This part carries one of the two lid pivots inside the rear corners of a steel wash basin. We need 6,000 a year, half for each side.

The pivot axis runs sideways, 40 mm below the rim and 19 mm in front of the rear wall. The corner's inside radius is 31 mm. In front of it the side wall is flat, from 22 mm below the axis to 36 mm above.

The lid's arm turns on a 14 mm washer against a face 12 mm in from the side wall; the part may not stand further in. An M5 screw seats its 7 mm shoulder on that face and reaches 7 mm behind it, into a square weld nut 9 mm wide and 4.2 mm high.

Pushed back with 30 N at its top, 461 mm above the axis, the open lid levers on the rim 37 mm behind the axis: 30 x 461 / 37 / 2 = 187 N upwards per pivot. Cleaner splashes everything.

The pivot lies where the wall is already curving, so there is no flat sheet behind it to weld to. A Z of 2 mm DC01 solves this: its 30 mm wide foot is spot welded to the flat side wall, and its other end reaches back into the corner.

The 10 mm step leaves room behind the ear for the nut. At the nut's rear edge the curved wall is 5.2 mm away, and the nut is 4.2 mm high. The ear ends 8 mm behind the axis, just enough to back the 14 mm washer.

The upward load twists the step, 14 mm in front of the screw: 3 x 187 x 14 / (30 x 2²) = 65 MPa, which mild steel carries.

The 5.2 mm hole passes the M5 thread and leaves a ring for the 7 mm shoulder. It sits in the middle of the width, so the same piece fits left and right. Laser and brake need no special tools for this shape. It is tumbled, welded in bare, since paint would stop the spot welds, and then powder coated with the basin.

CAD program (CadQuery, mm):

```python
"""Hinge ear, lying on its foot: z = 0 is the basin's side wall, the pivot axis is z, and y points to the rear."""

import cadquery as cq

EAR_T, EAR_W, EAR_STEP, EAR_FOOT, EAR_JOG, EAR_END, EAR_HOLE = 2, 30, 10, 44, 14, 8, 5.2

front, back = -EAR_JOG + EAR_T / 2, -EAR_JOG - EAR_T / 2
top = EAR_STEP + EAR_T
Nearest = cq.selectors.NearestToPointSelector

result = (
    cq.Workplane("YZ")
    .polyline([
        (-EAR_FOOT, 0), (front, 0), (front, EAR_STEP), (EAR_END, EAR_STEP),
        (EAR_END, top), (back, top), (back, EAR_T), (-EAR_FOOT, EAR_T),
    ])
    .close()
    .extrude(EAR_W / 2, both=True)
    # inside radius of the bends is EAR_T, outside radius 2 * EAR_T
    .edges(Nearest((0, front, EAR_STEP)) + Nearest((0, back, EAR_T)))
    .fillet(EAR_T)
    .edges(Nearest((0, front, 0)) + Nearest((0, back, top)))
    .fillet(2 * EAR_T)
    .faces(">Z")
    .workplane(origin=(0, 0, 0))
    .hole(EAR_HOLE)
)
```
